Close the gear case of a driven wheel's swing arm, and carry the outer ends of its shafts. Datum: motor axis at the case's rim; x toward the axle, z outward, mm.
- Case: outline radius 14.8 round the motor axis, 17.4 round the axle at x 59.9; inside, 11.7 and 15.6. Pilot holes for 2.2 screws at (12.5, ±11.4) and (78.5, 0).
- Three 2 mm gear pins at x 10.5, 24.3 and 41.1 end at z 2.8. Gears reach z −0.4.
- The motor's pinion ends at z −6.8 and must not creep off.
- Axle: 4 mm journal to z 3.8, in a bronze bush 7 outside, 3 long. Load 56 N at stall.
- The arm swings on a 4 × 12 pin on the motor axis, in a bearing from z 4.3 to 8.6. The wall there starts at z 4.3.

The same part serves both sides: 100,000 a year.

A flat 2 mm ABS plate follows the case's outline. It is moulded in a plain two-part tool, since every feature points along z.

The hard moment is assembly: three loose pins must find three blind holes. A 1.2 mm lip reaches 4.5 mm into the case, while the pins meet their seats only in the last 3.1 mm, so the lip guides first. It stops short of the big axle gear.

Bosses 2 mm high on the outside deepen the seats and stay 0.3 mm off the wall. The bush presses in against a shoulder; 56 N over 7 × 3 mm is 2.7 MPa on the ABS. The pivot pin sits 7.7 mm deep and stands out 4.3 mm, 4.0 mm of it in the bearing. The boss around it continues inward to 1.6 mm from the pinion, which therefore cannot leave its shaft.

CAD program (build123d, mm):

```python
"""Gear cover. x and y are as in the brief; the case's rim, the brief's z 0, lies at z 14.2 here."""

import math
from build123d import *

DRAFT = 0.6
WALL = 2.0
SMALL_CLEAR = 2.5
TIGHT = 0.04
PIN_SEAT = 2.05
WHEEL_TRAIN = [(0.5, 12, 30), (0.6, 12, 34), (0.7, 12, 36), (0.8, 12, 35)]  # module, pinion, wheel: 62 to 1
WHEEL_SHAFTS = [sum(m * (a + b) / 2 for m, a, b in WHEEL_TRAIN[:k]) for k in range(5)]
PLANE_B = (7.8, 13.8)
CASE_RIM = 14.2
CASE_SCREWS = [(12.5, 11.4), (12.5, -11.4), (WHEEL_SHAFTS[-1] + 18.6, 0)]


def polar(r, angle, at=(0, 0)):
    return (at[0] + r * math.cos(math.radians(angle)), at[1] + r * math.sin(math.radians(angle)))


def upward(face):
    return face if face.normal_at().Z > 0 else -face


def poly(*corners):
    """A polygon; a corner's third number rounds it."""
    face = upward(Face(Wire.make_polygon([c[:2] for c in corners])))
    for x, y, r in (c for c in corners if len(c) > 2 and c[2]):
        face = face.fillet_2d(r, [face.vertices().sort_by_distance((x, y, 0))[0]])
    return upward(face)


def rect(x0, x1, y0, y1, r=0):
    return poly((x0, y0, r), (x1, y0, r), (x1, y1, r), (x0, y1, r))


def pad(w, h, at=(0, 0), r=0):
    return rect(at[0] - w / 2, at[0] + w / 2, at[1] - h / 2, at[1] + h / 2, r)


def disc(d, at=(0, 0)):
    return Face(Wire.make_circle(d / 2, Plane((*at, 0))))


def discs(d, places):
    return [disc(d, at) for at in places]


def tangents(a, ra, b, rb):
    """The outline of a band round two circles."""
    way = math.degrees(math.atan2(b[1] - a[1], b[0] - a[0]))
    off = math.degrees(math.acos((ra - rb) / math.dist(a, b)))
    p = [polar(ra, way + off, a), polar(ra, way - off, a), polar(rb, way - off, b), polar(rb, way + off, b)]
    return Wire([Edge.make_three_point_arc(p[0], polar(ra, way + 180, a), p[1]), Edge.make_line(p[1], p[2]),
                 Edge.make_three_point_arc(p[2], polar(rb, way, b), p[3]), Edge.make_line(p[3], p[0])])


def lobe(a, ra, b, rb):
    return upward(Face(tangents(a, ra, b, rb)))


def boss(sketch, start, end, draft=DRAFT, on=Plane.XY, mode=Mode.ADD):
    """Extrudes a sketch from one level to another; the draft narrows it on the way."""
    faces = [on.offset(start).location * upward(f) for s in (sketch if isinstance(sketch, list) else [sketch]) for f in s.faces()]
    if not draft:
        return extrude(faces, end - start, mode=mode)
    neutral = Plane(on.offset(start).origin, z_dir=on.z_dir * (end - start))
    solids = extrude(faces, end - start, mode=Mode.PRIVATE).solids()
    solids = [s.draft([f for f in s.faces() if abs(f.normal_at().dot(on.z_dir)) < 0.5], neutral, draft) for s in solids]
    if mode != Mode.PRIVATE:
        add(solids, mode=mode)
    return Part(solids)


def pocket(sketch, start, end, draft=DRAFT, on=Plane.XY):
    return boss(sketch, start, end, draft, on, Mode.SUBTRACT)


def hole(d, places, start, end, on=Plane.XY):
    return pocket(discs(d, places), start, end, 0, on)


def bore(d, places, start, end):
    """A deep hole with half a degree of draft, d across at half its depth."""
    return pocket(discs(d + abs(end - start) * math.tan(math.radians(0.5)), places), start, end, 0.5)


def lead_in(d, places, mouth, way, size=0.3):
    """A chamfer at the mouth of a hole that runs from that level up (way 1) or down."""
    return pocket(discs(d + 2 * size, places), mouth, mouth + way * (size + 0.1), 45)


AXLE = (WHEEL_SHAFTS[-1], 0)
GEAR_PINS = [(x, 0) for x in WHEEL_SHAFTS[1:4]]
PIN_FOOT, PIN_L = 1, 16  # the pins are shut in between case and cover


def arm_outline(inset=0):
    return lobe((0, 0), 14.8 - inset, AXLE, 17.4 - inset)


def arm_room(inset=0):
    return lobe((0, 0), 11.7 - inset, AXLE, 15.6 - inset)


def cover_lip(room, length, screws):
    """A lip that enters the case's rim before the pins reach their seats."""
    boss(room(0.1) - room(1.3) - [rect(length, 90, -20, 20), *(pad(6, 9, at) for at in screws)], CASE_RIM, CASE_RIM - 4.5, 1)


top = CASE_RIM + WALL
with BuildPart() as part:
    boss([arm_outline(), disc(5.2, CASE_SCREWS[2])], CASE_RIM, top, 0)
    boss([disc(8.4), disc(11, AXLE), *discs(4.6, GEAR_PINS)], top, top + 2, 0)
    cover_lip(arm_room, 46, CASE_SCREWS[:2])
    boss(disc(7.8), CASE_RIM, 9)  # it keeps the pinion on its shaft
    boss(discs(4.4, GEAR_PINS), CASE_RIM, PLANE_B[1] + 0.1, 0)
    bore(4.1, [(0, 0)], top + 2, 10.4)
    bore(7 - 1.5 * TIGHT, [AXLE], CASE_RIM, top + 1)
    hole(5, [AXLE], top, top + 2)
    hole(PIN_SEAT, GEAR_PINS, PLANE_B[1], PIN_FOOT + PIN_L + 0.1)
    lead_in(PIN_SEAT, GEAR_PINS, PLANE_B[1] + 0.1, 1)
    lead_in(4.1, [(0, 0)], top + 2, -1)
    lead_in(7, [AXLE], CASE_RIM, 1)
    hole(SMALL_CLEAR, CASE_SCREWS, CASE_RIM, top)

result = part.part
```
